This is the load surface of a delivery robot: 300 kg in crates or in one box 300 mm deep, slid on and off by hand. Datum: its middle, y rearward, mm.
- Frame below: 25.4 square tubes, lengthwise at x ±163 and crosswise at y -290, 0 and 290.
- Posts: M6 countersunk screws at (±163, -236) and (±163, 216).
- Band below: 538 x 758 outside, corners R94; M4 countersunk screws at (±113, ±362) and (±252, ±160).
- Mast on top, centred at (0, -346): eight M5 screws at (±48, -373), (±84, -365), (±84, -343) and (±48, -319) find threads in the frame, up to 0.75 off. Its cables need a 33 mm way.
- No screw may stand up where loads slide.
- Light weight matters: the robot has to stay within a lift's limit.
- 300 a year.

The frame does the carrying. Its cross tubes leave gaps of 265 mm, so a box 300 mm deep always reaches one. The plate only has to bridge between tubes and stand wear.

That allows aluminium: 6061-T6, 4.76 mm thick, weighs 5.2 kg, and steel of the same thickness 15 kg. Thinner sheet fails on the screws. An M6 countersunk head is 3.7 mm deep, so it wouldn't disappear in 3 mm.

The outline is 540 x 760 mm with corners of 95 mm radius, so the edge covers the band by 1 mm all round. It is laser cut, and the twelve screw seats are countersunk in a jig.

The mast's eight holes are 7 mm wide for M5 screws. The mast is really held by the frame, and this play lets the screws find their threads there although the deck is placed by its own four. They aren't countersunk, because the mast's foot covers them.

The model, in OpenSCAD:

```openscad
// Deck.

$fn = 192;
eps = 0.01;

HEAVY = 4.76;  // 3/16 inch
CLEAR_4 = 4.5;  // ISO 273 clearance holes
CLEAR_6 = 6.6;
SINK_4 = 9;  // countersinks for ISO 10642
SINK_6 = 13.5;
DECK_W = 540;
DECK_L = 760;
DECK_R = 95;
CORNER_X = DECK_W / 2 - DECK_R;  // centre of every corner radius
CORNER_Y = DECK_L / 2 - DECK_R;
BAND_R = DECK_R - 1;
LUG_REACH = 17;
BAND_SCREW_X = 113;
BAND_SCREW_Y = 160;
AXLE_Y = -10;
POST_X = 163;
POST_Y = 226;  // y from the axle
MAST_Y = -346;
MAST_SCREWS = [for (s = [1, -1], p = [[48, -27], [84, -19], [84, 3], [48, 27]]) [s * p[0], p[1]]];
MAST_FLOAT = 7;  // the deck's holes let the mast screws find the frame
MAST_WAY = 33;
SIDES = [1, -1];  // left, right

// Places round the body: at +-x on both ends and at +-y on both sides.
function wall_places(radius, x, y) = concat(
    [for (e = [-1, 1], s = SIDES) [s * x, e * (CORNER_Y + radius)]],
    [for (e = [-1, 1], s = SIDES) [s * (CORNER_X + radius), e * y]]
);

POSTS = [for (e = [-1, 1], s = SIDES) [s * POST_X, AXLE_Y + e * POST_Y]];
BAND_LUGS = wall_places(BAND_R - LUG_REACH, BAND_SCREW_X, BAND_SCREW_Y);

// The body's outline at a corner radius.
module plan(radius) {
    offset(r = radius)
        square([2 * CORNER_X, 2 * CORNER_Y], center = true);
}

// A through hole with a 90 degree countersink in the deck's top.
module countersunk_hole(clear, sink) {
    depth = (sink - clear) / 2;
    translate([0, 0, -eps])
        cylinder(d = clear, h = HEAVY + 2 * eps);
    translate([0, 0, HEAVY - depth])
        cylinder(r1 = clear / 2, r2 = sink / 2 + eps, h = depth + eps);
}

module deck() {
    difference() {
        linear_extrude(HEAVY)
            difference() {
                plan(DECK_R);
                translate([0, MAST_Y]) {
                    circle(d = MAST_WAY);
                    for (p = MAST_SCREWS)
                        translate(p) circle(d = MAST_FLOAT);
                }
            }
        for (p = POSTS)
            translate(p) countersunk_hole(CLEAR_6, SINK_6);
        for (p = BAND_LUGS)
            translate(p) countersunk_hole(CLEAR_4, SINK_4);
    }
}

deck();
```
